Under the tip of a manipulator's forearm a tool hangs on a vertical spindle, and this piece limits its swing and gives it some drag. It is clamped between the spindle's 108 mm flange and a 112 mm flange below by four M10 screws on a 90 mm circle, and a 39.6 mm pilot passes through it. From the forearm a 30 mm round finger reaches down to 3 mm above it, 71 mm from the axis; a 20 mm friction plug in the finger presses on it with 600 N. Hoses allow 150° each way from straight ahead, where the finger is directly behind. The stops available are 20 mm sleeves on M10 bolts. Sixty a year.

One flat disc can do both jobs: carry the stops and be the track for the plug. The plug sweeps radii from 61 to 81 mm, so the disc is 165 mm across. At a friction of 0.28 the drag is 600 x 0.28 x 0.071 = 12 N m.

One central sleeve would let the tool swing about 159° each way. I use two, at a radius of 68 mm and 9.4° either side of the front, so that each meets the finger at 150°. They stand 2 mm apart, and each needs only an 11 mm hole.

The disc is laser-cut from 6 mm S355 with a 40 mm bore for the pilot and four 11 mm screw holes. It is painted, except on the plug's track, where paint would wear off, and where the two flanges clamp it, since paint there would settle and loosen the screws.

The part in build123d (millimetres):

```python
"""Stop disc."""

from build123d import *

CLEAR = {4: 4.5, 5: 5.5, 6: 6.6, 8: 9, 10: 11, 12: 13.5, 16: 17.5, 20: 22}
DISC_T = 6
PILOT_D = 40
WRIST_PCD = 90
STOP_DISC_D = 165
SWIVEL_PEG_R = 68
SWIVEL_PEG_AT = 9.4
ON_FLOOR = (Align.CENTER, Align.CENTER, Align.MIN)


def ring(count, diameter, start=0):
    return list(PolarLocations(diameter / 2, count, start).local_locations)


def holes(places, diameter):
    with Locations(*places):
        Hole(diameter / 2)


def make_disc(outside, inside, pegs, bolt=10):
    """A brake or stop disc with holes for stop pegs."""
    with BuildPart() as piece:
        Cylinder(outside / 2, DISC_T, align=ON_FLOOR)
        holes([(0, 0)], inside)
        holes(pegs, CLEAR[bolt])
    return piece.part


with BuildPart() as piece:
    add(make_disc(STOP_DISC_D, PILOT_D, [Rot(0, 0, side * SWIVEL_PEG_AT) * Pos(SWIVEL_PEG_R, 0) for side in (1, -1)]))
    holes(ring(4, WRIST_PCD), CLEAR[10])

result = piece.part
```
